- Holds the power switch and the charging socket in the curved side wall of a floor robot, sunk so that furniture doesn't catch them.
- Datum: the robot's vertical axis for radii; a level line 43 mm above the floor for heights; the window's middle for widths.
- Wall: PC-ABS, outside radius 162.6 mm at the datum height, 2.5 mm thick, leaning 0.9 mm outward over 49 mm of height.
- Window in it: 44.3 mm wide, from 16.15 mm below the line to 12.65 mm above, its corners rounded to 1.15 mm.
- Rocker switch: rim 21 × 15 mm, cut-out 19.2 × 13 mm, for panels of 0.8 to 2.5 mm. Its raised end stands 5 mm above the panel.
- Charging socket: 8 mm thread, 10 mm collar, nut 13 mm across flats.
- Loads: thumb and plug, about 30 N.
- Needed: 100,000 a year.

A flat mounting face is needed in a round wall, and it has to lie about as deep as the rocker's raised end is high. I put it at radius 157, which is 5.6 mm behind the wall's surface in the middle.

The recess is 31 × 22 mm. With switch and socket 15 mm apart, the rocker's 21 × 15 mm rim just fits, with a little over 0.4 mm to spare at its ends and its outer side. The nut still clears the switch's body behind. The recess floor is 1.5 mm thick, in the middle of what the switch's snaps accept, and the side walls of the recess stiffen it against the plug.

The visible face fills the window with about 0.2 mm of gap all round and follows the wall's curve and lean. Behind the wall a flange reaches 2 mm further on every side. It takes the outward pull and gives a face for welding.

It is moulded in PC-ABS, and cored from behind where the face would otherwise be thick.

The part in build123d (millimetres):

```python
"""Switch panel. x runs level from the window's middle, y up from the level line, z outward from the robot's axis."""

from build123d import *

WALL = 2
SHELL = 2.5
PLATE = 3
DRAFT = 0.6
BODY_R = 163
BELLY_Z = 9  # ground clearance
SEAM_Z = 67
WALL_LEAN = 0.9  # the side wall's draft over its height
REAR_RAMP_R, REAR_RAMP_Z = 150, 18
PANEL_ANGLE, PANEL_Z, PANEL_W, PANEL_H, PANEL_R = -25.5, 43, 31, 22, 157
PANEL_WALL, PANEL_PITCH, PANEL_FACE_W, PANEL_APRON = 1.5, 15, 44, 5
JACK_D = 8  # thread of a 5.5 x 2.1 DC jack
ROCKER_CUT_L = 19.2  # cut-out length
ROCKER_CUT_W = 13  # cut-out width


def discs(diameter, *places):
    with BuildSketch() as sketch:
        with Locations(*(places or [(0, 0)])):
            Circle(diameter / 2)
    return sketch.sketch


def pads(length, width, *places, radius=0):
    """Rectangles about their middles; a place is x, y and, if it is turned, the angle."""
    with BuildSketch() as sketch:
        with Locations(*[Location((p[0], p[1], 0), p[2] if len(p) > 2 else 0) for p in places or [(0, 0)]]):
            RectangleRounded(length, width, radius) if radius else Rectangle(length, width)
    return sketch.sketch


def span(x0, x1, y0, y1, radius=0):
    return pads(abs(x1 - x0), abs(y1 - y0), ((x0 + x1) / 2, (y0 + y1) / 2), radius=radius)


def prism(sketch, start, end, angle=DRAFT):
    """Solids on a sketch, from height start to end. They narrow toward the end by the draft angle."""
    solids = []
    for face in sketch if isinstance(sketch, list) else sketch.faces():
        solid = Solid.extrude(Pos(0, 0, start) * face, (0, 0, end - start))
        sides = [f for f in solid.faces() if abs(f.normal_at().Z) < 0.5]
        solids.append(solid.draft(sides, Plane((0, 0, start), z_dir=(0, 0, end - start)), angle) if angle else solid)
    return Part(Compound(solids).wrapped)


def lathe(profile, radius=0):
    """A solid of revolution about z, from (radius, height) points. The radius rounds the second and the third."""
    section = Face(Wire.make_polygon([(r, 0, z) for r, z in profile]))
    if radius:
        section = section.fillet_2d(radius, [section.vertices().sort_by_distance((r, 0, z))[0] for r, z in profile[1:3]])
    return Solid.revolve(section, 360, Axis.Z)


def drafted(sketch, start, end, angle=DRAFT, mode=Mode.ADD):
    add(prism(sketch, start, end, angle), mode=mode)


def straight(sketch, start, end, mode=Mode.ADD):
    add(prism(sketch, start, end, 0), mode=mode)


def pocket(sketch, start, end, angle=DRAFT):
    drafted(sketch, start, end, angle, Mode.SUBTRACT)


def pierce(sketch, start, end):
    straight(sketch, start, end, Mode.SUBTRACT)


def rear_wall(inset=0.0, top=SEAM_Z, radius=0):
    """The rear side wall and its ramp, as a solid of revolution."""
    lean = WALL_LEAN * (top - REAR_RAMP_Z) / (SEAM_Z - REAR_RAMP_Z)
    foot = BODY_R - WALL_LEAN - inset
    floor = BELLY_Z + inset * PLATE / SHELL
    return lathe([(0, floor), (REAR_RAMP_R - 0.3 * inset, floor), (foot, REAR_RAMP_Z + inset / 2), (foot + lean, top), (0, top)], radius)


def panel_place():
    return Rot(0, 0, PANEL_ANGLE) * Pos(0, 0, PANEL_Z) * Location(Plane.YZ)


def panel_face(grow=0.0):
    return span(-PANEL_FACE_W / 2 - grow, PANEL_FACE_W / 2 + grow, -PANEL_H / 2 - PANEL_APRON - grow, PANEL_H / 2 + PANEL_WALL + grow, max(1 + grow, 0.5))


well, back, local = pads(PANEL_W + 2 * PANEL_WALL, PANEL_H + 2 * PANEL_WALL, radius=2.5), PANEL_R - 0.2, panel_place().inverse()
with BuildPart() as panel:
    drafted(panel_face(WALL), back, BODY_R)  # flange, behind the side wall
    add(local * rear_wall(SHELL), mode=Mode.INTERSECT)
    drafted(panel_face(), back, BODY_R)
    pocket(panel_face(-PANEL_WALL) - span(-PANEL_W / 2 - PANEL_WALL, PANEL_W / 2 + PANEL_WALL, -PANEL_H / 2 - PANEL_WALL, PANEL_H), back, PANEL_R + 2.3)
    drafted(well, back, PANEL_R - PANEL_WALL)
    add(local * rear_wall(), mode=Mode.INTERSECT)
    pocket(pads(PANEL_W, PANEL_H, radius=1), BODY_R, PANEL_R)
    pierce([*pads(ROCKER_CUT_W, ROCKER_CUT_L, (PANEL_PITCH / 2, 0)).faces(), *discs(JACK_D + 0.2, (-PANEL_PITCH / 2, 0)).faces()], PANEL_R - PANEL_WALL, PANEL_R)

result = panel.part
```
